Three film capacitors stand side by side on the flat steel deck of a portable pulse generator. A steel strap over the top holds them down and sideways; this part must stop them sliding forward and back. Datum: the stack's centre on the deck.
- Capacitors: together 120 mm wide, 95 deep, 105 high and 1.44 kg, with edges rounded by 2 mm. They are lowered in from above.
- Strap: its two feet, 36 mm wide, stand beside the stack, from 61 to 80 mm out. Four M4 screws pass through them into the deck at x ±73, y ±9 mm, and should hold this part too.
- Knocks of 5 g: 1.44 × 5 × 9.81 = 71 N forward or back.
- Neighbours leave 84 mm to the left of centre, 81 to the right and 51 to the front.
- Make 1,000 a year, without costly tooling.

A flat blank with two bends does this job: 1.5 mm galvanised DX51D, laser cut, which needs no press tool.

The floor lies under the capacitors, and a stop 25 mm high is bent up along the front and the back. Between the stops are 95.6 mm, so the 95 mm capacitors drop in with 0.6 mm to spare. The inside bend radius is 1.5 mm, less than the capacitors' 2 mm edges, so they stand flat on the floor and not on the bends.

Even if the whole 71 N pressed on the top edge of one stop, its root would see 71 × 23.5 / (120 × 1.5² / 6) = 37 MPa, which is low for this steel.

At each side an ear, 36 mm wide, reaches out under the strap's foot. Its two 4.8 mm holes share the strap's screws, so the tray needs no fixings of its own. The ears end 79.75 mm from the centre, inside the room given.

The part in build123d (millimetres):

```python
"""Capacitor tray. Stops the film capacitors fore and aft; its ears lie under the strap's feet."""

from build123d import *

SHEET = 1.5
BEND_R = 1.5
CAP_L = 95
CAP_WIDTHS = (20, 36, 64)
STACK_W = sum(CAP_WIDTHS)
STRAP_W = 36
STRAP_FOOT = 18
TRAY_H = 25
STRAP_HOLES = [(x * (STACK_W / 2 + 13), y) for x in (-1, 1) for y in (-9, 9)]


def folded(line):
    with BuildSketch() as s:
        with BuildLine():
            FilletPolyline(*line, radius=BEND_R + SHEET / 2)
        trace(line_width=SHEET)
    return s.sketch


def channel(width, floor, rim):
    """A U by its outside width, the height of its floor's middle and that of its legs' ends."""
    x = (width - SHEET) / 2
    return [(-x, rim), (-x, floor), (x, floor), (x, rim)]


TRAY_LINE = channel(CAP_L + 0.6 + 2 * SHEET, SHEET / 2, TRAY_H)
STRAP_X = STACK_W / 2 + 1 + SHEET / 2


def holes(*groups):
    """Round holes, given as (diameter, places)."""
    with BuildSketch() as s:
        for d, places in groups:
            with Locations(*places):
                Circle(d / 2)
    return s.sketch


def tray_ears():
    with BuildSketch() as s:
        RectangleRounded(2 * (STRAP_X + STRAP_FOOT), STRAP_W, 3)
        add(holes((4.8, STRAP_HOLES)), mode=Mode.SUBTRACT)
    return s.sketch


with BuildPart() as p:
    extrude(Plane.YZ * folded(TRAY_LINE), STACK_W / 2, both=True)
    extrude(tray_ears(), SHEET)

result = p.part
```
